- Stops bottles and handles from sliding in the palm of an artificial hand.
- Datum: the hand's middle line at the wrist; x toward the thumb, z toward the fingertips.
- It lies on a painted nylon shell with a wall of 1.7 mm, which may be recessed for it. The palm's face is gently curved and comes forward by about 4 mm from z = 79 down to z = 38 mm.
- Room: x = ±37 mm and z = 37 to 80 mm, but within the shell, whose upper seam falls from z = 84 mm in the middle to 76 mm at x = ±36 mm. On the thumb's side of x = -7 mm it must stay above the ball of the thumb, whose edge rises to z = 56 mm at x = 4 mm and falls to 50 mm at x = 28 mm.
- Three screws with 3.8 mm heads must stay reachable: one at x = -32.5, z = 43 mm, and two at x = ±20, z = 77 mm. The shell has a 4.5 mm hole over each head.
- Sees skin grease, water and detergents.
- One for each hand, 200 a year.

A smooth sheet would grip a dry bottle, but water needs somewhere to go. So the pad has three ribs across the palm, 4.4 mm wide at a pitch of 6.7 mm, with 2.3 mm channels between them. A patch lies below them, toward the heel of the hand.

A strip along the little finger's edge joins ribs and patch, so that one piece is placed and bonded instead of four. The ribs' other ends are free.

The pad is 1.5 mm thick. 0.7 mm of that is sunk in the shell, which guards the edges from peeling and leaves 1 mm of nylon. The other 0.8 mm stands proud. A 4.5 mm hole gives access to the screw in the patch.

The top rib's edge passes 1.74 mm from the middles of the two upper screws. Left whole, it would cover 0.5 mm of their 4.5 mm holes and stand about 0.15 mm in the heads' way. So that edge has a round notch of 4.5 mm diameter about each, at x = ±20, z = 77 mm.

It is nitrile, for the grease, and is pressed on a core with the palm's own curve. A pad moulded flat would pull at its bond.

The model, in FreeCAD:

```python
"""Palm pad."""

import math
import FreeCAD as App
import Part
from FreeCAD import Vector

Y = Vector(0, 1, 0)
BEVEL = 0.5
M2_HEAD_CLEAR = 4.5
PALM_ROWS = [(0.2, 23.8, -23.8, 23.8, 2, 2), (3, 27, -23.7, 23.6, 2.1, 2.1), (7, 32, -23.5, 23.2, 2.35, 2.3), (14, 38, -23.1, 22.5, 3, 2.7),
             (22, 41.2, -22.8, 21.5, 4.2, 3.1), (33, 41.9, -22.5, 20.5, 5, 3.4), (48, 41.8, -20.6, 20, 4.5, 3.6), (62, 42, -19, 19, 4.5, 3.8),
             (78, 42.7, -17.8, 17, 4.5, 4), (86, 42.6, -16.6, 15, 4.5, 4.2), (91, 42.2, -13.2, 13.2, 4.5, 4.4), (95, 41.7, -8.2, 11.4, 4.5, 4.5), (99.5, 40.6, -2.2, 8.6, 4.5, 4.5)]
RIB_LINE = [(0, 79), (13, 77.2), (26, 73.4), (36, 71)]
RIB_COUNT, RIB_PITCH, RIB_W, RIB_H, RIB_END_R, RIB_STRIP, PAD_SUNK, HEEL_SHARE = 3, 6.7, 4.4, 0.8, 1.5, 2.6, 0.7, 0.43
HEEL_PATCH = [(-9, 49), (-10, 43), (-20, 40), (-30, 37.5), (-36, 38)]
PALM_SCREWS = [(-20, 77, -14.8), (20, 77, -14.8), (-32.5, 43, -14.8), (-6.5, 8.5, -19.5)]  # x, z, and y under the head
CHASSIS_FRONT = -12


def polar(r, degrees):
    return r * math.cos(math.radians(degrees)), r * math.sin(math.radians(degrees))


def rod(d, at, way):
    return Part.makeCylinder(d / 2, way.Length, at, way)


def loop(points):
    curve = Part.BSplineCurve()
    curve.interpolate(Points=points, PeriodicFlag=True, Parameters=[float(i) for i in range(len(points) + 1)])
    return Part.Wire([curve.toShape()])


def oval(z, half, low, high, full_low, full_high, widest=None, count=20):
    """A section 2 x half wide from low to high; fullness 2 is an ellipse, 5 nearly square."""
    widest = (low + high) / 2 if widest is None else widest
    fine = []
    for k in range(721):
        c, s = polar(1, 90 + k / 2)
        full, reach = (full_high, high - widest) if s > 0 else (full_low, widest - low)
        r = (abs(c) ** full + abs(s) ** full) ** (-1 / full)
        fine.append((half * r * c, widest + reach * r * s))
    run = [0]
    for a, b in zip(fine, fine[1:]):
        run.append(run[-1] + math.dist(a, b))
    points = []
    i = 0
    for k in range(count):
        s = run[-1] * k / count
        while run[i + 1] <= s:
            i += 1
        t = (s - run[i]) / (run[i + 1] - run[i])
        x, y = (a + (b - a) * t for a, b in zip(fine[i], fine[i + 1]))
        points.append(Vector(x, y, z))
    return loop(points)


def even(rows, count):
    """Rows at even steps, on curves that pass through the given ones and never overshoot them."""
    steps = [math.hypot(b[0] - a[0], max(abs(v - u) for u, v in zip(a[1:4], b[1:4]))) for a, b in zip(rows, rows[1:])]
    rates = [[(v - u) / h for u, v in zip(a, b)] for a, b, h in zip(rows, rows[1:], steps)]
    slopes = [rates[0], *([2 * p * q / (p + q) if p * q > 0 else 0 for p, q in zip(a, b)] for a, b in zip(rates, rates[1:])), rates[-1]]
    out = []
    for i in range(count):
        s, k = i * sum(steps) / (count - 1), 0
        while k < len(steps) - 1 and s > steps[k]:
            s, k = s - steps[k], k + 1
        t, h = s / steps[k], steps[k]
        out.append([(1 + 2 * t) * (1 - t) ** 2 * a + t * (1 - t) ** 2 * h * p + t * t * (3 - 2 * t) * b + t * t * (t - 1) * h * q
                    for a, b, p, q in zip(rows[k], rows[k + 1], slopes[k], slopes[k + 1])])
    return out


def inset(rows, wall):
    """The rows of an open-ended body a wall further in."""
    out = []
    for k, row in enumerate(rows):
        a, b = rows[max(k - 1, 0)], rows[min(k + 1, len(rows) - 1)]
        thick = [wall * math.hypot(1, (b[i] - a[i]) / (b[0] - a[0])) for i in (1, 2, 3)]
        out.append((row[0], row[1] - thick[0], row[2] + thick[1], row[3] - thick[2], *row[4:]))
    return out


def palm_body(wall):
    rows = inset(PALM_ROWS[:-2], wall)
    sections = [oval(z, *sizes, widest=0, count=36) for z, *sizes in even(rows, 26)]
    return Part.makeLoft(sections, True, False, False, 8)


def mirrored(half_line, drop=0.0):
    return [(-x, z - drop) for x, z in half_line[:0:-1]] + [(x, z - drop) for x, z in half_line]


FAR = 60  # beyond any cover


def front(points):
    """Points (x, z) on the sketch plane."""
    return [Vector(x, -FAR, z) for x, z in points]


def spline(points):
    curve = Part.BSplineCurve()
    curve.interpolate(Points=points)
    return curve.toShape()


def side(edge):
    """A side of an outline: an edge and the parameters where it starts and ends."""
    return [edge, edge.FirstParameter, edge.LastParameter]


def round_corner(a, b, r):
    """Trims two sides of a clockwise outline where they meet, and returns the arc between them."""
    way_a = 1 if a[2] > a[1] else -1
    way_b = 1 if b[2] > b[1] else -1
    u, v = a[2], b[1]
    for _ in range(40):
        da, db = a[0].derivative1At(u) * way_a, b[0].derivative1At(v) * way_b
        ta, tb = da * (1 / da.Length), db * (1 / db.Length)
        # the centre lies r to the right of both sides
        gap = b[0].valueAt(v) + Y.cross(tb) * r - a[0].valueAt(u) - Y.cross(ta) * r
        turn = ta.cross(tb).y
        u += way_a * gap.cross(tb).y / turn / da.Length
        v += way_b * gap.cross(ta).y / turn / db.Length
    a[2], b[1] = u, v
    p, q = a[0].valueAt(u), b[0].valueAt(v)
    tangent = a[0].derivative1At(u) * way_a
    centre = p + Y.cross(tangent) * (r / tangent.Length)
    out = (p + q) * 0.5 - centre
    return Part.Arc(p, centre + out * (r / out.Length), q).toShape()


def pad_field():
    """Three ribs with free ends and the patch on the heel, joined by a strip along the hand's edge."""
    line = spline(front(mirrored(RIB_LINE)))
    from_strip = line.getParameterByLength(RIB_STRIP)
    lines = []
    for k in range(RIB_COUNT):
        for drop in (0, RIB_W):
            rib = side(spline(front(mirrored(RIB_LINE, k * RIB_PITCH + drop))))
            if k or drop:
                rib[1] = from_strip
            lines.append(rib)
    heel = spline(front(mirrored(RIB_LINE, RIB_COUNT * RIB_PITCH)))
    lines.append([heel, from_strip, line.getParameterByLength(HEEL_SHARE * line.Length)])

    sides = []
    for k, (upper, lower) in enumerate(zip(lines, lines[1:])):
        if k % 2:
            p, q = upper[0].valueAt(upper[1]), lower[0].valueAt(lower[1])
            middle = (p + q) * 0.5 - Vector(0.4 * (RIB_PITCH - RIB_W), 0, 0)
            sides += [[upper[0], upper[2], upper[1]], side(Part.Arc(p, middle, q).toShape())]
        else:
            p, q = upper[0].valueAt(upper[2]), lower[0].valueAt(lower[2])
            sides += [upper, side(Part.LineSegment(p, q).toShape())]
    patch = front(HEEL_PATCH)
    sides += [lines[-1],
              side(spline([heel.valueAt(lines[-1][2]), *patch[:2]])),
              side(spline(patch[1:])),
              side(Part.LineSegment(patch[-1], line.valueAt(line.FirstParameter)).toShape())]

    # radius at the end of each side
    radii = [RIB_END_R, RIB_END_R, 0, 0] * RIB_COUNT + [BEVEL, BEVEL, 2 * RIB_END_R, RIB_END_R]
    corners = [round_corner(a, b, r) if r else None for a, b, r in zip(sides, sides[1:] + sides[:1], radii)]
    edges = []
    for (edge, start, end), corner in zip(sides, corners):
        edges.append(edge.Curve.toShape(min(start, end), max(start, end)))
        if corner is not None:
            edges.append(corner)
    return Part.Face(Part.Wire(edges)).extrude(Y * (FAR + CHASSIS_FRONT))


def pad_relief():
    """The face of the palm pad, solid behind."""
    part = pad_field().common(palm_body(-RIB_H))
    for x, z, _ in PALM_SCREWS[:3]:  # two notches in the top rib, and a hole in the patch
        part = part.cut(rod(M2_HEAD_CLEAR, Vector(x, 0, z), Y * -FAR))
    return part


result = pad_relief().cut(palm_body(PAD_SUNK))
Part.show(result)
```
